Fixed block of a guided air cylinder, 10,000 a year. Datum: bore centre at the front face; y runs rearward.
- A 32 mm piston works between two covers with outer faces at y 4.3 and 83.7. DIN 472 circlips, size 34, hold them against 2.5 kN.
- From the front come the piston, its free seal 33.1 across, and a cover with an O-ring 33.9 across. This cover is 33.3 across, with a rim at its outer face, 33.9 across and 1.2 long, that stops in the block.
- The rear cover's flange is 33.9 across and 3.4 long. Its O-ring, 33.5 x 1.5, sits in the block.
- Guide rods, 20 across, at x ±39 each run in two bushes, 23 outside, 25 long.
- Air: 10 bar, proof 15. Each chamber has Rc 1/8 on top and on one side. A 4 mm ball, pressed in from the rear, closes the lengthwise air drilling.
- Mounting: 42 x 48, M6 from above or M8 from below; rear M8 on 98 x 34; M6 slots 63 apart underneath; 4 mm pins 42 apart, below and behind.
- 4 mm round switches lie along the bore.
- Room: 125 x 52.

Slots, switch grooves and three parallel bores all run lengthwise, so I extrude the block in 6063-T6, 112 x 47, and saw it to 88. Waists in the flanks save metal and leave 5 mm round the bush seats.

The bores come 1 mm undersize. The cylinder is bored and honed. The guide bores are opened to 23 only for 51 mm, and the shoulder left there stops the bushes.

The front seat is 33.4 wide, so the cover's O-ring passes the circlip groove free. It runs to 14.5 deep, past the air inlet, before a cone narrows to 32 and first squeezes the piston seal.

The cylinder's thinnest wall, 0.85 between the rear O-ring groove and a pin hole, sees 1.5 × 18.15 / 0.85 = 32 MPa at proof.

The rear side port would meet a corner thread beside its top port, so it lies at y 56 and a drilled gallery joins them. Hard anodising protects the bore.

The model, in build123d:

```python
"""Body."""

import math
from build123d import *

BODY_W, BODY_L, BODY_H = 112, 88, 47
BORE = 32
GUIDE_PITCH = 78
SIDE, TOP = BODY_W / 2, BODY_H / 2
GUIDE_X = (-GUIDE_PITCH / 2, GUIDE_PITCH / 2)
EDGE = 0.4
LEAD, LEAD_ANGLE = 0.5, 30  # lead-in for seals and bushes: radial size, angle to the axis
LEAD_L = LEAD / math.tan(math.radians(LEAD_ANGLE))
DRILL_POINT = 140  # floors of the blind holes
M8 = (8, 1.25, 6.8)
RC_1_8 = (9.728, 0.907, 8.4)  # taper pipe thread Rc 1/8, ISO 7, at its gauge plane
PIPE_TAPER = 1 / 16  # on the diameter
CORNER_R, DIE_R, WAIST_R = 1, 0.5, 2  # outer corners, least radius of the die, root of the waists
FLANK_ANGLE = 30  # sides of the channel and of the recesses
GUIDE_WALL_R = 16.5
WAIST_Z, WAIST_SLOPE = 13, 25  # where a flank's waist begins, and the slope of its ledge
PORT_FLAT_Z, PORT_FLAT_SLOPE = 6.5, 65  # lower edge of the flat for the side ports
CHANNEL_X, CHANNEL_W, CHANNEL_DEEP = -37, 19, 6
RECESS_W, RECESS_DEEP = 39.5, 2
UNDER_RECESS_W = 33  # leaves a full seat round the bottom threads
TROUGH_W, TROUGH_DEEP = 16, 4
SWITCH_X, SWITCH_DEEP, SWITCH_D, SWITCH_MOUTH = 11.8, 4.5, 4.4, 3.4  # round groove for a 4 mm magnetic switch
T_PITCH, T_THROAT, T_WIDE, T_LIP, T_DEEP = 63, 6.5, 10.5, 3.5, 9  # T-slots for M6 ISO 4017 bolts
T_PEAK, T_PEAK_W = 12, 6  # the slot's roof climbs along the guide's wall
FOOT_GROOVE_X, FOOT_GROOVE_W, FOOT_GROOVE_DEEP = 42, 4.5, 6.5
CORNER_PITCH, CORNER_HOLE = (98, 34), 5
BORE_STOCK = 1  # on the diameter of the three bores as extruded
COVER_D = 34
RING_T, RING_GROOVE_D, RING_GROOVE_W = 1.5, 35.7, 1.6  # DIN 472, size 34
RING_EDGE = 2.6  # from an end face to the ring groove, DIN 472
COVER_FLOAT = 0.2  # between a ring and its cover, until the air presses the cover out
RING_SEAT = RING_EDGE + RING_T + COVER_FLOAT  # from an end face to the cover on its shoulder
COLLAR_SEAT_D, COLLAR_SEAT_DEEP = 33.4, 14.5
GASKET_GROOVE_W = 2
HEAD_GROOVE_D = 36.3
BUSH_OD, BUSH_SUNK = 23, 1  # the seat's lead-in has 30 degrees for the bush maker's 20
BUSH_L, BUSHES_IN_LINE = 25, 2
BUSH_SEAT = BUSH_SUNK + BUSHES_IN_LINE * BUSH_L
MOUNT_PITCH, MOUNT_FIRST = (42, 48), 21
MOUNT_HOLE, MOUNT_CBORE, MOUNT_CBORE_DEEP = 6.7, 11, 7.5  # for M6 ISO 4762 screws
MOUNT_THREAD = 16  # M8 from below
REAR_THREAD, REAR_DRILLED = 20, 23  # M8 in the rear corners
DOWEL_D, DOWEL_PITCH = 4, 42  # H7, for ISO 2338 pins
DOWEL_SLOT_L = 4.5  # in the underside and in the rear, one of the two locating holes is a short slot
DOWEL_DRILL, DOWEL_DEEP, DOWEL_DRILLED = 3.8, 6, 7  # in the underside and the rear
REAR_SLOT_DEEP = 4  # ends short of the head gasket's groove
MOUNTS = [(side * MOUNT_PITCH[0] / 2, MOUNT_FIRST + k * MOUNT_PITCH[1]) for side in (-1, 1) for k in (0, 1)]
CORNERS = [(i * CORNER_PITCH[0] / 2, k * CORNER_PITCH[1] / 2) for i, k in ((-1, 1), (-1, -1), (1, -1), (1, 1))]
DOWEL_X = (-DOWEL_PITCH / 2, DOWEL_PITCH / 2)
DOWEL_Y = MOUNT_FIRST + MOUNT_PITCH[1] / 2
TOP_PORT_X, SIDE_PORT_Z = 35.5, 16
FRONT_PORT_Y, REAR_PORT_Y, REAR_SIDE_PORT_Y = 12, BODY_L - 9, 56
PORT_MOUTH = 11
PORT_THREAD, PORT_DEEP = 9.3, 10.7  # the gauge plane lies in the face; the floor keeps clear of the guide's bore
PASSAGE_D = 3.5
FEED_X, FEED_LEAN, FEED_L = 38.2, 36, 28  # drilled where a top port's mouth will be, so that it leaves the port below a fitting's thread
INLET_D, INLET_W, INLET_OFFSET = 25, 3, 11.5  # a crescent in the bore's wall at each end, in which a feed ends
INLET_Y = (FRONT_PORT_Y, REAR_PORT_Y - 1)  # the rear one spares the head cover's shoulder
GALLERY_X, GALLERY_Z = 32, 14.7  # joins the two rear ports, below the tip of a fitting
BALL_SEAT_D = 3.94
BALL_SEAT_DEEP = 3.3
COVER_PLAY = 0.1  # off the covers' diameter; the coats take half of it
COLLAR_RIM = 1.2
HEAD_FLANGE = 3.4
COLLAR_STOP_Y = RING_SEAT + COLLAR_RIM
HEAD_SHOULDER_Y = BODY_L - RING_SEAT - HEAD_FLANGE
HEAD_GASKET_Y = HEAD_SHOULDER_Y + HEAD_FLANGE / 2


def tan(degrees):
    return math.tan(math.radians(degrees))


def point_length(d):
    """Length of a drill's point."""
    return d / 2 / tan(DRILL_POINT / 2)


def lead_length(wide, narrow):
    """Length of a lead-in between two diameters."""
    return (wide - narrow) / 2 / tan(LEAD_ANGLE)


def stepped_hole(steps, mouth=0, pointed=True):
    """The room of a hole along +z from its mouth: steps are (diameter, depth), mouth is a 90 degree countersink."""
    first, (last, bottom) = steps[0][0], steps[-1]
    depth = max(mouth - first, 0) / 2
    points = [(0, 0), (mouth / 2, 0)] if mouth else [(0, 0)]
    for d, deep in steps:
        points += [(d / 2, depth), (d / 2, deep)]
        depth = deep
    with BuildPart() as hole:
        with BuildSketch(Plane.XZ):
            Polygon(*points, (0, bottom + pointed * point_length(last)), align=None)
        revolve(axis=Axis.Z)
    return hole.part


def port_hole():
    """The room of an Rc 1/8 port along +z from its mouth."""
    gauge, _, core = RC_1_8
    mouth_deep = (PORT_MOUTH - gauge) / 2
    with BuildPart() as port:
        with BuildSketch(Plane.XZ):
            Polygon((0, 0), (PORT_MOUTH / 2, 0), *[((gauge - PIPE_TAPER * z) / 2, z) for z in (mouth_deep, PORT_THREAD)],
                    (core / 2, PORT_THREAD), (core / 2, PORT_DEEP), (0, PORT_DEEP), align=None)
        revolve(axis=Axis.Z)
    return port.part


def dowel_slot(deep):
    """The room of a locating slot along +z from its mouth; it is long along x."""
    with BuildPart() as slot:
        with BuildSketch():
            SlotOverall(DOWEL_SLOT_L + 2 * EDGE, DOWEL_D + 2 * EDGE)
        extrude(amount=EDGE, taper=45)
        with BuildSketch():
            SlotOverall(DOWEL_SLOT_L, DOWEL_D)
        extrude(amount=deep)
    return slot.part


def into(at, along):
    """Where a hole starts, and the way it runs."""
    return Plane(origin=at, z_dir=along).location


def air_passages():
    """The drillings that lead from the ports to the bore: start, direction and length of each."""
    floor, lean = SIDE - PORT_DEEP, math.radians(FEED_LEAN)
    slanted, inward = Vector(-math.sin(lean), 0, -math.cos(lean)), Vector(-1, 0, 0)
    return {
        "front feed": (Vector(FEED_X, FRONT_PORT_Y, TOP), slanted, FEED_L),
        "rear feed": (Vector(FEED_X, REAR_PORT_Y, TOP), slanted, FEED_L),
        "gallery": (Vector(GALLERY_X, BODY_L, GALLERY_Z), Vector(0, -1, 0), BODY_L - REAR_SIDE_PORT_Y + PASSAGE_D / 2),
        "front link": (Vector(floor, FRONT_PORT_Y, GALLERY_Z), inward, floor - TOP_PORT_X),
        "rear link": (Vector(floor, REAR_SIDE_PORT_Y, GALLERY_Z), inward, floor - GALLERY_X + PASSAGE_D / 4),
    }


def body_section():
    """The section as it leaves the extrusion die: x across, y up."""
    def notch(x, face, wide, deep):
        foot = wide / 2 - deep * tan(FLANK_ANGLE)
        floor = face - math.copysign(deep, face)
        return [(x - wide / 2, face), (x - foot, floor), (x + foot, floor), (x + wide / 2, face)]

    def waist(side, top, slope):
        deep = 6
        return [(side * SIDE, top), (side * (SIDE - deep), top - deep * tan(slope)),
                (side * (SIDE - deep), -WAIST_Z + deep * tan(WAIST_SLOPE)), (side * SIDE, -WAIST_Z)]

    def corners(sketch):
        """The vertices at which the outline kinks."""
        edges = sketch.edges()
        def kinks(v):
            a, b = [e.tangent_at(t) for e in edges for t in (0, 1) if (e.position_at(t) - Vector(v)).length < 1e-4]
            return abs(a.dot(b)) < 0.999
        return [v for v in sketch.vertices() if kinks(v)]

    with BuildSketch() as section:
        RectangleRounded(BODY_W, BODY_H, CORNER_R)
        # waists and the peaks of the T-slots, then the round walls of the guides
        Polygon(*waist(-1, WAIST_Z, WAIST_SLOPE), align=None, mode=Mode.SUBTRACT)
        Polygon(*waist(1, PORT_FLAT_Z, PORT_FLAT_SLOPE), align=None, mode=Mode.SUBTRACT)
        with Locations(*[(side * (T_PITCH - T_WIDE + T_PEAK_W) / 2, -TOP + (T_LIP + T_PEAK) / 2) for side in (-1, 1)]):
            Rectangle(T_PEAK_W, T_PEAK - T_LIP, mode=Mode.SUBTRACT)
        with Locations(*[(x, 0) for x in GUIDE_X]):
            Circle(GUIDE_WALL_R)
        fillet([v for v in corners(section) if GUIDE_PITCH / 2 < abs(v.X) < SIDE - DIE_R], WAIST_R)
        # channel, recesses and switch grooves
        Polygon(*notch(CHANNEL_X, TOP, CHANNEL_W, CHANNEL_DEEP), align=None, mode=Mode.SUBTRACT)
        for up, wide in ((1, RECESS_W), (-1, UNDER_RECESS_W)):
            Polygon(*notch(0, up * TOP, wide, RECESS_DEEP), align=None, mode=Mode.SUBTRACT)
            Polygon(*notch(0, up * (TOP - RECESS_DEEP), TROUGH_W, TROUGH_DEEP - RECESS_DEEP), align=None, mode=Mode.SUBTRACT)
            with Locations(*[(side * SWITCH_X, up * (TOP - SWITCH_DEEP)) for side in (-1, 1)]):
                Circle(SWITCH_D / 2, mode=Mode.SUBTRACT)
                Rectangle(SWITCH_MOUTH, SWITCH_DEEP, align=(Align.CENTER, Align.MIN if up > 0 else Align.MAX), mode=Mode.SUBTRACT)
        # T-slots and the grooves beside the feet
        with Locations(*[(side * T_PITCH / 2, -TOP + T_LIP) for side in (-1, 1)]):
            Rectangle(T_WIDE, T_DEEP - T_LIP, align=(Align.CENTER, Align.MIN), mode=Mode.SUBTRACT)
            Rectangle(T_THROAT, T_LIP, align=(Align.CENTER, Align.MAX), mode=Mode.SUBTRACT)
        with Locations(*[(side * FOOT_GROOVE_X, -TOP) for side in (-1, 1)]):
            SlotOverall(2 * FOOT_GROOVE_DEEP, FOOT_GROOVE_W, rotation=90, mode=Mode.SUBTRACT)
        fillet(corners(section), DIE_R)
        # the three bores, and corner holes wherever they cross no port
        Circle((BORE - BORE_STOCK) / 2, mode=Mode.SUBTRACT)
        with Locations(*[(x, 0) for x in GUIDE_X]):
            Circle((BUSH_OD - BORE_STOCK) / 2, mode=Mode.SUBTRACT)
        with Locations(*CORNERS[:3]):
            Circle(CORNER_HOLE / 2, mode=Mode.SUBTRACT)
    return section.sketch


section = body_section()
cover, groove, seat, rim_d = COVER_D / 2, RING_GROOVE_D / 2, COLLAR_SEAT_D / 2, COVER_D - COVER_PLAY
mouth = [(cover + LEAD, 0), (cover, LEAD_L), (cover, RING_EDGE),
         (groove, RING_EDGE), (groove, RING_EDGE + RING_GROOVE_W), (cover, RING_EDGE + RING_GROOVE_W)]
collar_seat = [(cover, COLLAR_STOP_Y - lead_length(COVER_D, rim_d)), (seat, COLLAR_STOP_Y + lead_length(rim_d, COLLAR_SEAT_D)),
               (seat, COLLAR_SEAT_DEEP), (BORE / 2, COLLAR_SEAT_DEEP + lead_length(COLLAR_SEAT_D, BORE))]
gasket_from, gasket_to = HEAD_GASKET_Y - GASKET_GROOVE_W / 2, HEAD_GASKET_Y + GASKET_GROOVE_W / 2
guide_rear = (BUSH_OD - BORE_STOCK) / 2
down, up, forward, inward = (0, 0, -1), (0, 0, 1), (0, -1, 0), (-1, 0, 0)
counterbore = stepped_hole([(MOUNT_CBORE, MOUNT_CBORE_DEEP), (MOUNT_HOLE, BODY_H)], MOUNT_CBORE + 2 * EDGE)
bottom_thread = stepped_hole([(M8[0], MOUNT_THREAD)], M8[0] + 2 * EDGE, pointed=False)
rear_thread = stepped_hole([(M8[0], REAR_THREAD), (M8[2], REAR_DRILLED)], M8[0] + 2 * EDGE)
dowel_hole = stepped_hole([(DOWEL_D, DOWEL_DEEP), (DOWEL_DRILL, DOWEL_DRILLED)], DOWEL_D + 2 * EDGE)
under_slot, rear_slot, port = dowel_slot(DOWEL_DEEP), dowel_slot(REAR_SLOT_DEEP), port_hole()
ball_seat = stepped_hole([(BALL_SEAT_D, BALL_SEAT_DEEP)], BALL_SEAT_D + 2 * EDGE, pointed=False)
passages = [(into(at - way * PASSAGE_D, way), stepped_hole([(PASSAGE_D, PASSAGE_D + length)])) for at, way, length in air_passages().values()]
with BuildPart() as body:
    with BuildSketch(Plane.XZ):
        add(section)
    extrude(amount=-BODY_L)
    # cylinder bore, H9, honed to Ra 0.2, with a seat and a ring groove at each end and the head gasket's groove
    with BuildSketch():
        Polygon((0, 0), *mouth, *collar_seat,
                (BORE / 2, HEAD_SHOULDER_Y), (cover, HEAD_SHOULDER_Y), (cover, gasket_from), (HEAD_GROOVE_D / 2, gasket_from),
                (HEAD_GROOVE_D / 2, gasket_to), (cover, gasket_to), *[(r, BODY_L - y) for r, y in reversed(mouth)], (0, BODY_L), align=None)
    revolve(axis=Axis.Y, mode=Mode.SUBTRACT)
    # bush seats, H7
    for x in GUIDE_X:
        with BuildSketch(Plane((x, 0, 0))):
            Polygon((0, 0), (BUSH_OD / 2 + LEAD, 0), (BUSH_OD / 2, LEAD_L), (BUSH_OD / 2, BUSH_SEAT), (guide_rear, BUSH_SEAT),
                    (guide_rear, BODY_L - LEAD_L), (guide_rear + LEAD, BODY_L), (0, BODY_L), align=None)
        revolve(axis=Axis((x, 0, 0), (0, 1, 0)), mode=Mode.SUBTRACT)
    # mounting from above, from below and from the rear
    with Locations(*[into((x, y, TOP), down) for x, y in MOUNTS]):
        add(counterbore, mode=Mode.SUBTRACT)
    with Locations(*[into((x, y, -TOP), up) for x, y in MOUNTS]):
        add(bottom_thread, mode=Mode.SUBTRACT)
    with Locations(*[into((x, BODY_L, z), forward) for x, z in CORNERS]):
        add(rear_thread, mode=Mode.SUBTRACT)
    with Locations(into((DOWEL_X[0], DOWEL_Y, -TOP), up), into((DOWEL_X[0], BODY_L, 0), forward)):
        add(dowel_hole, mode=Mode.SUBTRACT)
    with Locations((DOWEL_X[1], DOWEL_Y, -TOP)):
        add(under_slot, mode=Mode.SUBTRACT)
    with Locations(Location((DOWEL_X[1], BODY_L, 0), (90, 0, 0))):
        add(rear_slot, mode=Mode.SUBTRACT)
    # ports, inlets, passages and the seat of the ball that closes the gallery
    with Locations(*[into((TOP_PORT_X, y, TOP), down) for y in (FRONT_PORT_Y, REAR_PORT_Y)],
                   *[into((SIDE, y, SIDE_PORT_Z), inward) for y in (FRONT_PORT_Y, REAR_SIDE_PORT_Y)]):
        add(port, mode=Mode.SUBTRACT)
    with Locations(*[into((INLET_OFFSET, y, 0), forward) for y in INLET_Y]):
        Cylinder(INLET_D / 2, INLET_W, mode=Mode.SUBTRACT)
    for place, passage in passages:
        with Locations(place):
            add(passage, mode=Mode.SUBTRACT)
    with Locations(into((GALLERY_X, BODY_L, GALLERY_Z), forward)):
        add(ball_seat, mode=Mode.SUBTRACT)

result = body.part
```
